Needed: the running surface for the two driven wheels of a pool floor cleaner, 300,000 a year.

Measure from the wheel's inner edge outward. The rim's seat is 133.4 mm in diameter from 2.5 to 22 mm. Inboard of it stands a lip 137 mm across, outboard a flange 140 mm across, and the wheel's face begins at 24.5 mm. The axle sits 75 mm above the floor, which sets the rolling radius. The body's wheel arch has a radius of 78 mm.

The wheel turns at about 11 rpm on wet vinyl that must not be scuffed. The whole cleaner presses on the floor with only about 5 N under water, so grip is scarce. Set down hard on land, one wheel takes 110 N. The part goes on by hand from the inboard side, without glue, and must not creep or come off.

Scarce grip and a soft liner call for a rubbery tread; TPE gives that and can be injection moulded.

With no glue, the tyre holds by stretch. Its bore is moulded 130.6 mm across, 2.1 % under the rim. To go on, it stretches 4.9 % over the 137 mm lip, then drops between lip and flange, which stop it walking sideways. Steps inside the bore fit round both.

Stretching also enlarges the outside, so the tread is moulded at 147.6 mm to reach 150 mm on the wheel. That leaves 3 mm to the arch.

The tread has 72 cross ribs in 36 pairs, standing 2.2 mm above a band about 6.3 mm thick. They give edges that bite on wet vinyl. The ribs narrow toward their tops and toward the inboard end, so the tyre draws out of a plain cavity.

The part in CadQuery (millimetres):

```python
"""Tyre."""

import math
import cadquery as cq

DRAFT = 0.6  # degrees, on the bore
LEAN = math.tan(math.radians(DRAFT))
TYRE_WIDTH = 24
TYRE_GROWTH = 1.2  # the tyre is moulded so much smaller in radius, and grows to 150 across on the rim
TYRE_R, CARCASS_R, SHOULDER_R = (r - TYRE_GROWTH for r in (75, 72.8, 73.6))
TREAD_PAIRS, TREAD_SPREAD, TREAD_END_Z = 36, 4.4, 19.5
TYRE_STRETCH = 0.021  # its bore is moulded so much under the rim
SEAT_R, FLANGE_R, FLANGE_Z = 66.7, 70, 22
RIM_LIP = (68.5, 2.5)  # radius and height of the lip that keeps the tyre from the chassis


def turned(*points):
    """A polygon of (radius, z), revolved about z."""
    return cq.Workplane("XZ").polyline(points).close().revolve(360, (0, 0, 0), (0, 1, 0))


def make_tyre():
    """As moulded, before it is stretched on the rim."""
    seat, shoulder = SEAT_R * (1 - TYRE_STRETCH), TREAD_END_Z
    lip, flange, root = RIM_LIP[0] - TYRE_GROWTH, FLANGE_R - TYRE_GROWTH, CARCASS_R - 1.3
    rows = [(1, TYRE_R - 0.25, 1.2), (shoulder, TYRE_R, 1.45), (shoulder + 2, SHOULDER_R - 0.3, 0.8)]  # z, radius, half width of a rib
    tread = cq.Solid.makeLoft(
        [
            cq.Wire.makePolygon([(root, -w - 0.9, z), (r, -w, z), (r, w, z), (root, w + 0.9, z)], close=True)
            for z, r, w in rows
        ],
        True,
    )
    rebate = [(seat, RIM_LIP[1] + 0.3), (lip + 0.05, RIM_LIP[1] + 0.1), (lip + 0.1, 1)]
    inside = [(flange + 0.1, TYRE_WIDTH), (flange + 0.05, FLANGE_Z), (seat + FLANGE_Z * LEAN, FLANGE_Z - 0.3), *rebate]
    tyre = turned(
        (CARCASS_R - 0.2, 1),
        (CARCASS_R, shoulder - 1.5),
        (SHOULDER_R, shoulder),
        (SHOULDER_R - 0.1, TYRE_WIDTH - 0.8),
        (SHOULDER_R - 0.9, TYRE_WIDTH),
        *inside,
    )
    for start in (0, TREAD_SPREAD):
        treads = (
            cq.Workplane("XY")
            .polarArray(0, start, 360, TREAD_PAIRS)
            .eachpoint(lambda loc: tread.moved(loc))
        )
        tyre = tyre.union(treads)
    return tyre


result = make_tyre()
```
